- The vertical beam of a gantry's lifting axis, with a robot arm under it. Heights count from its lower end, sideways sizes from its axis.
- Front and rear faces: a rail strip on each, 37.8 mm wide, centred 35 mm left, 2,120 mm long, its middle at 1,445 mm. The rear face also takes switch flags and lock lugs, out to 50 mm right.
- Right face: a rack strip from 41 to 59.6 mm toward the front, and two buffer pads 70 mm wide, centred 27 mm toward the rear. They reach from 18 to 90 mm and from 2,428 to 2,500 mm up.
- Two cables, 11 and 8 mm, enter on the left, 46 mm to the rear and 1,895 mm up, through a grommet for a 38 mm hole. They leave at the bottom.
- Loads: 6.5 kN from a buffer, 125 mm off the axis; 100 N sideways at the lower end, 1.87 m below the last guide.
- Yearly need: 24.

Width is settled by what must lie flat on the faces. The buffer pads reach 62 mm from the middle. A 152.4 mm square tube with 10 mm corners is flat to 66 mm; a 127 mm tube would end at 53.5 mm.

With a 5 mm wall the tube is stiff enough: 100 N at the free end moves it 100 x 1,870³ / (3 x 210,000 x 1.03 x 10⁷) = 0.1 mm. The buffer's 6.5 kN x 125 mm bends it to about 6 MPa.

The length of 2,510 mm gives the upper buffer pad its full backing. The closed section also serves as the cable duct, so the only hole is 38 mm in the left face; its edge stays 1 mm inside the flat.

It is S235 hollow section, sawn and drilled. Everything precise goes onto the strips, which are ground after welding, so the tube itself needs no machining.

The part in build123d (millimetres):

```python
"""Mast tube."""

from typing import NamedTuple
from build123d import *

EX = Vector(1, 0, 0)
DOWN = (Align.CENTER, Align.CENTER, Align.MAX)


class Holes(NamedTuple):
    """Like holes: size, mouths, direction and depth; pitch if tapped, sink if countersunk."""
    d: float
    at: list
    along: Vector
    depth: float
    pitch: float = 0
    blind: bool = False
    sink: float = 0
    reamed: bool = False


BEAM_WALL = 5
BEAM_R = 10
MAST = 152.4
MAST_Z0 = 2275
MAST_Z1 = 4785
MAST_ENTRY = (38, 46, 4170)
LEAD_IN = 0.5


def drill(*tables):
    """Cuts the holes; a blind thread's core runs on by three pitches."""
    for h in tables:
        with Locations(*[Plane(p, z_dir=-h.along) for p in h.at]):
            Cylinder(h.d / 2, h.depth, align=DOWN, mode=Mode.SUBTRACT)
            if h.pitch and h.blind:
                Cylinder(round(h.d - h.pitch, 1) / 2, h.depth + 3 * h.pitch, align=DOWN, mode=Mode.SUBTRACT)
            if h.sink:
                with Locations((0, 0, LEAD_IN)):  # runs out through a face that rises beside the hole
                    Cone(0, h.sink / 2 + LEAD_IN, h.sink / 2 + LEAD_IN, align=DOWN, mode=Mode.SUBTRACT)


def hollow_section(wide, high, wall, r, plane):
    with BuildSketch(plane) as sketch:
        RectangleRounded(wide, high, r)
        RectangleRounded(wide - 2 * wall, high - 2 * wall, r - wall, mode=Mode.SUBTRACT)
    return sketch.sketch


MAST_TUBE_HOLES = [Holes(MAST_ENTRY[0], [(-MAST / 2, MAST_ENTRY[1], MAST_ENTRY[2] - MAST_Z0)], EX, BEAM_WALL)]

with BuildPart() as tube:
    extrude(hollow_section(MAST, MAST, BEAM_WALL, BEAM_R, Plane.XY), amount=MAST_Z1 - MAST_Z0)
    drill(*MAST_TUBE_HOLES)

result = tube.part
```
